- Left foot of a robot that walks on a disc and, with the foot swung out 90°, drives on it.
- Datum: ankle axis, x outward, y back, z up, mm.
- Leg cheeks: inner faces y −18.5 and 22. A Ø3 x 8 pin on the axis stands 2.8 deep in the front one.
- Two servos: case 22.8 x 12.2, ears 32.3 long with holes 27.8 apart. The ankle servo's output points back on the axis, its collar ending at y 21.7. The other's points down at x 15, y 0, ending at z −11.1.
- Disc: Ø62.5, Ø66 over its tyre, top at z −11.5.
- Line sensor's holder: 8.7 x 7.6, 19.5 high, with a 4.4 x 3 rail below, entering from the inner side at y −11.65. A screw from below holds the rail; its nose, 3 wide, reaches x 1.5 behind the pin and keeps it in.
- Driving, the floor lies at x −18; the foot must stop the robot pitching.
- Nine wires need strain relief.
- Pushes of 50 N fore and aft; 50 °C storage; 200 a year.

Two servos at right angles have to sit close together, so the foot is an open cradle. It is PETG, printed underside down with the pockets opening upward. The wheel servo drops in from above. The ankle servo slides in from behind, under a yoke that takes its upper ear screw. The yoke stands 0.7 mm over the case, so the servo can ride up while its lead passes beneath.

Between the cheeks I leave 0.3 mm at each end. The pin runs in a 3.1 mm drilled bore in the front wall, thickened to 3.2 mm by a boss, so the servo's bush is not the only bearing.

A rail low on the inner side reaches x −17.2. In driving it rides 0.8 mm over the floor, from 29 mm ahead of the axle to 31 mm behind, and catches the robot when it pitches.

The underside lies 0.5 mm above the disc and stops it rocking. A post in the front bay holds the wires' tie.

CAD program (CadQuery, mm):

```python
"""Left foot."""

import cadquery as cq

WHEEL_X = 15  # wheel axis outboard of the ankle
PLAY, RUN = 0.2, 0.3  # printed seats and printed running fits, a side
LEAD_IN = 0.4  # chamfer at the mouths of seats, pockets and screw holes
FORK_FRONT, FORK_BACK = -18.5, 22  # inner faces of the cheeks
PIVOT_L = 8
PIVOT_IN = 2.8
PIVOT_BORE = 3.1
HATCH_Y = -10.7
FOOT_IN, FOOT_OUT, FOOT_LOW, FOOT_TOP = -11, 24, -11, 19.5
FOOT_SHOULDER, FOOT_RIDGE = 3, 9.5  # the slope runs from this height outside to this x on top
FOOT_WALL = 2
FOOT_FRONT, FOOT_BACK = FORK_FRONT + RUN, FORK_BACK - RUN
WINDOW_BACK = -4.5  # rear edge of the line sensor's window
SKID_TIP, SKID_TOP, SKID_FRONT, SKID_BACK, SKID_R = -17.2, -7, -29, 31, 1.5  # in driving it rides 0.8 over the floor
NOTCH_W, NOTCH_H, NOTCH_DEEP = 6.5, 6, 3
PIVOT_BOSS_D, PIVOT_LAND = 6, 3.2  # the pin's bearing in the front wall
WELL_W, WELL_FLOOR, LEAD_GROOVE = 4.6, 0.8, 0.5  # the ankle servo's lead slides in along the groove and turns upward in the well
YOKE_L, YOKE_D, YOKE_KNEE = 7, 4.8, 0.4  # bridge over the ankle servo, with the boss for its upper ear
YOKE_GAP = 0.7  # the servo rides up so far while its lead passes under it
FOOT_GAP = 0.5  # the foot catches the wheel if it rocks
WHEEL_TOP = 5.7
ANKLE_Z = WHEEL_TOP + FOOT_GAP - FOOT_LOW
SERVO_L, SERVO_W, SERVO_AXIS = 22.8, 12.2, 6.1
SERVO_UP, SERVO_DOWN = 6.8, 17.7  # case above and below the ears' underside
EAR_T = 2.5
EAR_PITCH = 27.8
COLLAR_D, COLLAR_H, GEAR_D, GEAR_X = 11.6, 4, 5.6, 6.6
SERVO_LEAD = 4 - SERVO_DOWN
SERVO_MID = SERVO_AXIS - SERVO_L / 2
EAR_NEAR, EAR_FAR = SERVO_MID + EAR_PITCH / 2, SERVO_MID - EAR_PITCH / 2
COLLAR_TOP = SERVO_UP + COLLAR_H
ANKLE_SERVO_Y = FOOT_BACK - COLLAR_TOP
WHEEL_SERVO_Z = WHEEL_TOP + 2 * PLAY + COLLAR_TOP - ANKLE_Z
SHORT_SCREW = (2, 6, 3.8, 1.66)
EAR_SCREW = (2, 8, 3.8, 1.66)
PILOT, PASS = 0.8, 1.15  # pilot and clearance holes, in screw diameters
HOLDER_W, HOLDER_D = 8.7, 7.6
RAIL_W, RAIL_DEEP, RAIL_SEAT = 4.4, 3, -4.6  # it slides in on a rail, which a screw from below draws down; that screw's seat
NOSE_W = 3
RAIL_SCREW_X = FOOT_IN + HOLDER_D / 2
HOLDER_Y = FOOT_FRONT + FOOT_WALL + PLAY + HOLDER_W / 2
SENSOR_T = 1.2
SENSOR_STOP = 1.2
WIRE = 1
LANE = 1.1 * WIRE
TIE_W = 2.5
BUNDLE, BUNDLE_X, BUNDLE_Z = 3 * LANE, 4.3, 14.6  # a foot's nine wires are tied to a post in its bay
POST_T = 2


def block(xs, ys, zs):
    """A box between two values on each axis."""
    spans = (xs, ys, zs)
    middle = tuple(sum(s) / 2 for s in spans)
    return cq.Workplane("XY", origin=middle).box(*(abs(s[1] - s[0]) for s in spans))


def about(middle, size):
    return middle - size / 2, middle + size / 2


def facing(y):
    """The x-z plane at y; it extrudes toward the front."""
    return cq.Workplane("XZ", origin=(0, y, 0))


def mouth(xs, ys, z):
    """The lead-in of a pocket that opens upward at z."""
    return (
        cq.Workplane("XY", origin=(sum(xs) / 2, sum(ys) / 2, z))
        .rect(xs[1] - xs[0] + 2 * LEAD_IN, ys[1] - ys[0] + 2 * LEAD_IN)
        .extrude(-(LEAD_IN + 0.05), taper=45)
    )


def pilot(points, screw, depth):
    """The holes in which tapping screws cut their thread."""
    return points.cskHole(screw[0] * PILOT, screw[0] * PILOT + 1.5 * LEAD_IN, 90, depth)


half, above = SERVO_W / 2 + PLAY, FOOT_TOP + 1
bay, ear_seat = FOOT_FRONT + FOOT_WALL, WHEEL_SERVO_Z - EAR_T
servo_end, sensor_back = ANKLE_SERVO_Y - SERVO_DOWN - PLAY, FOOT_IN + HOLDER_D + SENSOR_T + PLAY
floor, ceiling, well_low = -SERVO_AXIS - PLAY, SERVO_L - SERVO_AXIS + YOKE_GAP, FOOT_LOW + WELL_FLOOR

foot = (
    facing(FOOT_BACK)
    .polyline([(FOOT_IN, FOOT_LOW), (FOOT_OUT, FOOT_LOW), (FOOT_OUT, FOOT_SHOULDER), (FOOT_RIDGE, FOOT_TOP), (FOOT_IN, FOOT_TOP)])
    .close()
    .extrude(FOOT_BACK - FOOT_FRONT)
)

# Skid: it points at the floor in driving and keeps the robot from pitching
skid = (
    block((SKID_TIP, FOOT_IN), (SKID_FRONT, SKID_BACK), (FOOT_LOW, SKID_TOP))
    .edges("|Z and <X").fillet(SKID_R)
    .faces(">Z").edges("<X").chamfer(1)
)
foot = foot.union(skid)

# Wheel servo: it drops in output down and its ears land on two seats
foot = (
    foot.cut(block((WHEEL_X - half, FOOT_OUT), (bay, FOOT_BACK), (FOOT_SHOULDER, above)))
    .cut(block(about(WHEEL_X, 2 * half), (bay, FOOT_BACK), (ear_seat, above)))
    .cut(block(about(WHEEL_X, 2 * half), about(-SERVO_MID, SERVO_L + 2 * PLAY), (WHEEL_SERVO_Z - SERVO_UP - PLAY, above)))
    .cut(mouth(about(WHEEL_X, 2 * half - 2 * LEAD_IN), about(-SERVO_MID, SERVO_L + 2 * PLAY), ear_seat))
)
foot = (
    foot.copyWorkplane(cq.Workplane("XY", origin=(WHEEL_X, 0, ear_seat)))
    .pushPoints([(0, 0)]).hole(COLLAR_D + 2 * PLAY)
    .pushPoints([(0, GEAR_X)]).hole(GEAR_D + 2 * PLAY)
)
foot = pilot(foot.pushPoints([(0, -EAR_NEAR), (0, -EAR_FAR)]), EAR_SCREW, EAR_SCREW[1] - EAR_T + 1)

# Ankle servo: it slides in from behind, under the yoke, until both ears meet their seats
foot = (
    foot.cut(block(about(0, 2 * half), (servo_end, FOOT_BACK), (floor, above)))
    .cut(block(about(0, 2 * half), (ANKLE_SERVO_Y, FOOT_BACK), (FOOT_LOW, above)))
    .cut(block((FOOT_IN, 0), (ANKLE_SERVO_Y, FOOT_BACK), (SKID_TOP, above)))
    .cut(block((0, WHEEL_X), (ANKLE_SERVO_Y, FOOT_BACK), (ear_seat, above)))
)
yoke = (
    cq.Sketch()
    .push([(0, -EAR_FAR)])
    .circle(YOKE_D / 2)
    .push([(0, ceiling)])
    .rect(2 * half, 2 * (FOOT_TOP - ceiling))
    .push([(0, ceiling - YOKE_D / 2)])
    .trapezoid(2 * half + 2 * (YOKE_D - YOKE_KNEE), YOKE_D, 45, mode="s")
    .clean()
)
foot = foot.union(facing(ANKLE_SERVO_Y).placeSketch(yoke).extrude(YOKE_L))
ears = foot.copyWorkplane(cq.Workplane("ZX", origin=(0, ANKLE_SERVO_Y, 0))).pushPoints([(-EAR_NEAR, 0), (-EAR_FAR, 0)])
foot = pilot(ears, EAR_SCREW, EAR_SCREW[1] - EAR_T + 0.6)

# Front bay with the line sensor's window; groove and well for the ankle servo's lead, shut toward the wheel
foot = (
    foot.cut(block((FOOT_IN, WHEEL_X), (bay, servo_end), (0, above)))
    .cut(block((FOOT_IN, 0), (servo_end, WINDOW_BACK), (0, above)))
    .cut(block(about(0, WELL_W), (servo_end, ANKLE_SERVO_Y), (floor - LEAD_GROOVE, 0)))
    .cut(block((-WELL_W / 2, half), (HOLDER_Y - NOSE_W / 2 - PLAY, ANKLE_SERVO_Y + SERVO_LEAD + 1.5 * WIRE), (well_low, 0)))
    .union(block((sensor_back, sensor_back + FOOT_WALL), (bay, bay + SENSOR_STOP), (0, FOOT_TOP)))  # takes a push on the sensor
)

# Channel for the holder's rail, and its screw from below
side = [(FOOT_IN, RAIL_W / 2 + PLAY + LEAD_IN), (FOOT_IN + LEAD_IN, RAIL_W / 2 + PLAY),
        (FOOT_IN + HOLDER_D + PLAY, RAIL_W / 2 + PLAY), (-WELL_W / 2, NOSE_W / 2 + PLAY)]
channel = (
    cq.Workplane("XY", origin=(0, HOLDER_Y, -RAIL_DEEP))
    .polyline([(x, -y) for x, y in side] + side[::-1])
    .close()
    .extrude(RAIL_DEEP)
)
foot = (
    foot.cut(channel)
    .copyWorkplane(cq.Workplane("YX", origin=(RAIL_SCREW_X, HOLDER_Y, FOOT_LOW)))
    .pushPoints([(0, 0)])
    .cboreHole(SHORT_SCREW[0] * PASS, SHORT_SCREW[2] + 2 * PLAY, RAIL_SEAT - FOOT_LOW, -FOOT_LOW)
)

# Post for the leads, with a tunnel for their tie
post = HATCH_Y - BUNDLE / 2
foot = (
    foot.union(block(about(BUNDLE_X, BUNDLE), (bay, post), (well_low, FOOT_TOP)))
    .cut(block(about(BUNDLE_X, BUNDLE), (bay, post - POST_T), about(BUNDLE_Z, TIE_W + 2 * LEAD_IN)))
)

# Front wall: notch, and the pivot pin's bearing
foot = (
    foot.cut(block(about(WHEEL_X, NOTCH_W), (FOOT_FRONT, FOOT_FRONT + NOTCH_DEEP), (FOOT_LOW, FOOT_LOW + NOTCH_H)))
    .union(facing(FOOT_FRONT).circle(PIVOT_BOSS_D / 2).extrude(-PIVOT_LAND))
    .copyWorkplane(facing(FOOT_FRONT))
    .pushPoints([(0, 0)])
    .cskHole(PIVOT_BORE, PIVOT_BORE + 2 * RUN, 90, PIVOT_L - PIVOT_IN)
)

result = foot
```
